A palletizing robot stands on a steel pedestal, and this part closes the pedestal's top and ties its four legs together. The legs are 250 mm square tubes with 8 mm walls, centred 348 mm from both centre lines. On top sit four 200 mm square pads, centred 285 mm from the same lines, which take the robot's feet. In an emergency stop each pad pushes down with up to 42 kN or lifts with up to 33 kN, and the robot twists the pedestal with 9 kN m. The area is hosed down daily, and people can reach the edges. Stay within 1.1 m square. 400 are needed a year.

The plate has to carry each pad's load into a leg that stands 63 mm further out. The two overlap from 223 to 385 mm, so the pad bears across the leg's two inner walls, with 38 mm overhanging inward and the rest over the hollow tube. Plate and pad together have to bridge that hollow. I use 30 mm mild steel, which welds easily to the legs and pads, and cut it by plasma.

At 970 mm square it stands 12 mm past the legs' outer faces, which leaves a ledge for the weld all round. Four 8 mm holes lie above the legs' centres. The pads cover them, so no water enters, and while the pads are welded the air trapped under them escapes into the legs. The edges have a 1 mm chamfer for hands and paint.

The model, in build123d:

```python
"""Top plate."""

import math
from collections import namedtuple
from build123d import *

LEAD_IN = 0.8
PLATE_EDGE = 1
SCREW_HOLE = 9
TOOLING_HOLE = 8  # diameter of the four vent holes
X = Vector(1, 0, 0)
Z = Vector(0, 0, 1)
SIDES = (1, -1)
Drilled = namedtuple("Drilled", "at along d depth tap tap_depth pitch ream sink", defaults=(0, 0, 0, False, 0))


def plain(at, along, d, depth):
    return Drilled(Vector(at), along, d, depth)


def polar(r, angle, centre=(0, 0)):
    return centre[0] + r * math.cos(math.radians(angle)), centre[1] + r * math.sin(math.radians(angle))


def corners(x, y, centre=(0, 0)):
    return [(centre[0] + a * x, centre[1] + b * y) for a, b in ((1, 1), (-1, 1), (-1, -1), (1, -1))]


LEG_AT = 348
TOP_SIZE, TOP_T = 970, 30
TOP_HOLES = [plain((x, y, TOP_T), -Z, TOOLING_HOLE, TOP_T + 2) for x, y in corners(LEG_AT, LEG_AT)]  # they vent the laps under the pads into the legs


def outline(points):
    """A face through corners (x, y, radius)."""
    spots, arcs = [Vector(x, y) for x, y, _ in points], []
    for k, (_, _, r) in enumerate(points):
        here = spots[k]
        back, ahead = (spots[k - 1] - here).normalized(), (spots[(k + 1) % len(spots)] - here).normalized()
        half = math.radians(back.get_angle(ahead)) / 2
        arcs.append((here + back * (r / math.tan(half)), here + (back + ahead).normalized() * (r / math.sin(half) - r), here + ahead * (r / math.tan(half))) if r else (here,))
    return joined(arcs)


def belt(circles):
    """A face that wraps circles (x, y, radius) anticlockwise; a negative radius is a hollow."""
    normals = []
    for (x, y, r), (u, v, s) in zip(circles, circles[1:] + circles[:1]):
        normals.append(math.degrees(math.atan2(v - y, u - x) - math.acos((r - s) / math.hypot(u - x, v - y))))
    arcs = []
    for k, (x, y, r) in enumerate(circles):
        sweep_angle = (normals[k] - normals[k - 1]) % math.copysign(360, r)
        arcs.append([Vector(polar(r, normals[k - 1] + sweep_angle * t, (x, y))) for t in (0, 0.5, 1)])
    return joined(arcs)


def joined(arcs):
    edges = []
    for arc, following in zip(arcs, arcs[1:] + arcs[:1]):
        edges += [Edge.make_three_point_arc(*arc)] if len(arc) > 1 else []
        edges.append(Edge.make_line(arc[-1], following[0]))
    face = Face(Wire(edges))
    return face if face.normal_at().Z > 0 else -face


def sharp_edges(shape):
    """Edges at which the faces meet at over 35 degrees."""
    normals = {}
    for face in shape.faces():
        for edge in face.edges():
            normals.setdefault(edge, []).append(face.normal_at(edge @ 0.5))
    return [edge for edge, pair in normals.items() if len(pair) == 2 and pair[0].get_angle(pair[1]) > 35]


def upright(face, z0, z1, edge=0):
    """A plan view drawn from z0 to z1, with its edges rounded."""
    with BuildPart() as body:
        extrude(Plane.XY.offset(z0) * face, amount=z1 - z0, dir=Z)
        if edge:
            fillet(sharp_edges(body.part), edge)
    return body.part


def box_outline(x0, x1, y0, y1, r=0):
    return outline([(x0, y0, r), (x1, y0, r), (x1, y1, r), (x0, y1, r)])


def round_bar(d, at, along, length):
    return Solid.make_cylinder(d / 2, length, Plane(Vector(at), z_dir=along))


def spun(points):
    """A body of revolution about z through (radius, z) or (radius, z, corner radius)."""
    with BuildPart() as body:
        revolve(Plane.XZ * outline([(*p, 0)[:3] for p in points]), axis=Axis.Z)
    return body.part


def cut_plane(cut):
    return Plane(cut.at, x_dir=X, z_dir=-cut.along)


def mill(cuts):
    """Takes the milled faces and seats off the part that is being built; seats and spigots get a lead-in."""
    tools = []
    for cut in cuts:
        r, (length, width) = cut.d / 2, cut.spread
        if cut.fit == "spigot":
            tool = spun([(cut.cored / 2 - LEAD_IN, 0), (cut.cored / 2, -LEAD_IN), (cut.cored / 2, -cut.depth), (r, -cut.depth), (r, 0)])
        elif cut.fit is True:
            tool = spun([(0, 0), (0, -cut.depth), (r, -cut.depth), (r, -LEAD_IN), (r + LEAD_IN, 0)])
        elif cut.fit == "flank":
            tool = upright(slot_face(0, 0, width + cut.d, cut.d, 90), -cut.depth, 0)
        else:
            tool = upright(panel(length + cut.d, width + cut.d, r), -cut.depth, 0) if length else round_bar(cut.d, (0, 0, 0), -Z, cut.depth)
        tools.append(cut_plane(cut) * tool)
    if tools:
        add(tools, mode=Mode.SUBTRACT)


def drill(holes):
    """Takes the drilled, reamed and tapped holes out of the part that is being built."""
    tools = []
    for hole in holes:
        r = hole.d / 2
        wide = (hole.tap or hole.d) / 2
        mouth = [(wide, hole.sink / 2 - wide), (hole.sink / 2, 0)] if hole.sink else [(wide, 0)]
        section = [(0, 0), (0, hole.depth + r / math.tan(math.radians(59))), (r, hole.depth), *([(r, hole.tap_depth), (wide, hole.tap_depth)] if hole.tap else []), *mouth]
        tools.append(Plane(hole.at, z_dir=hole.along) * spun(section))
    add(tools, mode=Mode.SUBTRACT)


def panel(length, width, r=6):
    return box_outline(-length / 2, length / 2, -width / 2, width / 2, r)


def slot_face(x, z, length, width, slope):
    return belt([(*polar(s * (length - width) / 2, slope, (x, z)), width / 2) for s in SIDES])


face = panel(TOP_SIZE, TOP_SIZE)
t = TOP_T
round_holes = ()
windows = ()
holes = TOP_HOLES
cuts = ()
edge = PLATE_EDGE

with BuildPart() as piece:
    with BuildSketch():
        add(face)
        for x, y, d in round_holes:
            with Locations((x, y)):
                Circle(d / 2, mode=Mode.SUBTRACT)
        for x, y, length, width in windows:
            with Locations((x, y)):
                RectangleRounded(length, width, 8, mode=Mode.SUBTRACT)
    extrude(amount=t)
    if edge:
        chamfer([e for e in piece.edges().filter_by(Axis.Z, reverse=True) if not (e.is_closed and 2 * e.radius <= SCREW_HOLE)], edge)
    mill(cuts)
    if holes:
        drill(holes)

result = piece.part
```
